A 0.8 kg quadcopter lands on four feet, one beneath each motor.

Datum: the motor's axis, on the arm's flat underside; x outward along the arm, heights measured downward.

- The arm's pad above it is 5.5 mm thick, about 24 mm wide, and ends in a rounded point at x = 18. The foot should shield it without standing out at the sides.
- Four M3 x 10 motor screws, on a 16 mm circle at 45° to the arm, pass up through foot and arm. They must reach 2 to 3 mm into the motor. Their heads are up to 5.7 mm across and mustn't touch the ground.
- The frame's body hangs 7.4 mm below the arm and must stay off flat ground when the quadcopter stands.
- Load: 2 N standing, and hard landings on concrete.
- 20,000 a year, at low mass.

Landings ask for something that gives, so the foot is TPU, injection moulded. It is 9.2 mm tall, which keeps a body hanging 7.4 mm down 1.8 mm off the ground.

Only a blunt peak, inboard of the motor's axis, has that height. Toward the tip the foot drops to a low ridge, which saves material while still covering the pad. The outline follows the pad's, with 1.5° of draft.

The screws set the floor: 10 - 5.5 - 2.2 = 2.3 mm reaches the motor, so the counterbores leave 2.2 mm under each head. They are 6 mm wide at the floor and open slightly downward, so the heads sit well above the ground and the pins leave the mould.

The heads bear on TPU, which creeps, so the screws lose their grip in time and a motor could work loose in flight. They must go in with a threadlocker that is safe for plastics, and turn no more than half a turn past contact. That squeezes the floor by 0.25 mm and brings the reach to 2.55 mm. An M3 x 10 screw may be 0.29 mm too long or too short, so the reach stays between 2.26 and 2.84 mm. Over a floor of 1.8 mm it would be 2.95 mm, and the longest screw would pass the 3 mm limit by 0.24 mm.

The peak would be the thickest lump and would sink as it cools. A hollow 3.8 mm deep, from the flat face, takes out part of it and saves mass. Over it 9.2 - 3.8 = 5.4 mm of TPU remains, about two and a half times the floors' 2.2 mm, so the peak may still sink a little. A shallow dimple does no harm there, as the body has 1.8 mm to spare.

CAD program (CadQuery, mm):

```python
"""Skid. Built on its flat face, peak up."""

import math
import cadquery as cq

DRAFT = 1.5
SHUT_OFF = 3  # the hollow's draft
SKID_H = 9.2
M3_FREE = 3.4
MOTOR_CIRCLES = (16, 19)
PAD_TIP = (23.3, 0, 6.5)
PAD = [(7.3, 10.7, 3.5), (0.3, 9.4, 20), (-8.2, 12.4, 4)]
SKID_HEEL = (-16.2, 0, 14)
SKID_SHOULDER = (-12.6, 8.9, 6)
SKID_RIM = 1.2
SKID_BLEND = 2
SKID_BACK = [(-15.5, 8, 1, 5.8), (-11, 11.1, 1.2, 8), (-6.5, 12.2, 1.6, 9.3)]
SKID_FRONT = [(-4.5, 11.7, 1.9, 8.9), (-2, 10.8, 3, 7), (0.5, 10.3, 4.8, 5), (3, 10.3, 6.8, 3.5)]
SKID_HOLLOW = [(5.5, 10.6, 7.4, 3.2), (8, 10.4, 7, 3.4), (10, 9.3, 5.2, 4.6)]
SKID_TOE = [(14, 7, 3.8, 3.4), (18.2, 4.6, 2.4, 0.6)]
SKID_BORE_D = 6
SKID_FLOOR = 2.2  # keeps the screws' tips within 3 of the motor's face, when half a turn has squeezed it by 0.25
SKID_CORE = [(-13.8, 0, 2), (-12.4, 4.6, 1), (-10.4, 4.6, 0.9), (-8.6, 1.2, 2), (-2.2, 1.2, 1)]
SKID_CORE_H = 3.8
SKID_CORE_R = 0.6


def flipped(corners, sx=1, sy=1):
    return [(sx * x, sy * y, r) for x, y, r in corners]


def whole(half):
    """The corners of an outline that is symmetric about the y axis."""
    return half + flipped([c for c in reversed(half) if c[0]], sx=-1)


def blends(corners):
    """Anticlockwise round an outline, each corner's arc: its start, end, centre and radius (negative if hollow)."""
    if sum(a[0] * b[1] - b[0] * a[1] for a, b in zip(corners, corners[1:] + corners[:1])) < 0:
        corners = corners[::-1]
    points, arcs = [cq.Vector(x, y, 0) for x, y, _ in corners], []
    for k, corner in enumerate(points):
        come, go = (corner - points[k - 1]).normalized(), (points[(k + 1) % len(points)] - corner).normalized()
        turn = math.atan2(come.cross(go).z, come.dot(go))
        radius = math.copysign(corners[k][2], turn)
        leg = radius * math.tan(turn / 2)
        start = corner - come * leg
        arcs.append((start, corner + go * leg, start + cq.Vector(-come.y, come.x, 0) * radius, radius))
    return arcs


def rounded(corners, plane=cq.Plane.XY()):
    """The closed outline through the corners, each with its radius."""
    arcs = blends(corners)
    first = arcs[-1][1]
    outline = cq.Workplane(plane).moveTo(first.x, first.y)
    for start, end, centre, radius in arcs:
        outline = outline.lineTo(start.x, start.y)
        if radius:
            middle = centre + ((start + end) * 0.5 - centre).normalized() * abs(radius)
            outline = outline.threePointArc((middle.x, middle.y), (end.x, end.y))
    return outline.close()


def lean(height, angle=DRAFT):
    return height * math.tan(math.radians(angle))


def skid_section(x, width, crest, height):
    rim = min(SKID_RIM, height / 2)
    return rounded(whole([(width + lean(rim + SKID_RIM), -SKID_RIM, 0), (width, rim, 0), (crest, height, SKID_BLEND)]),
                   cq.Plane.YZ(origin=(x, 0, 0)))


def along_x(half):
    """The corners of an outline that is symmetric about the x axis."""
    return half + flipped([c for c in reversed(half) if c[1]], sy=-1)


def skid_core():
    """The hollow under the skid's peak."""
    core = rounded(along_x(SKID_CORE)).extrude(SKID_CORE_H, taper=SHUT_OFF)
    return core.faces(">Z").edges().fillet(SKID_CORE_R)


runs = [SKID_BACK, SKID_BACK[-1:] + SKID_FRONT, SKID_FRONT[-1:] + SKID_HOLLOW, SKID_HOLLOW[-1:] + SKID_TOE]
skid = cq.Workplane("XY")
for rows in runs:
    skid = skid.union(cq.Workplane(obj=cq.Solid.makeLoft([skid_section(*row).val() for row in rows])))
outline = rounded(along_x([PAD_TIP, *PAD, SKID_SHOULDER, SKID_HEEL]))
skid = skid.intersect(outline.extrude(SKID_H, taper=DRAFT)).cut(skid_core())

# for the buyer's four M3 x 10 motor screws on the circle of 16, with counterbores for their heads
pitch = MOTOR_CIRCLES[0] / math.sqrt(2)
bores = (
    cq.Workplane("XY", origin=(0, 0, SKID_FLOOR))
    .rarray(pitch, pitch, 2, 2)
    .circle(SKID_BORE_D / 2)
    .extrude(SKID_H, taper=-DRAFT)
)
holes = cq.Workplane("XY").rarray(pitch, pitch, 2, 2).circle(M3_FREE / 2).extrude(SKID_H, both=True)

result = skid.cut(bores).cut(holes)
```
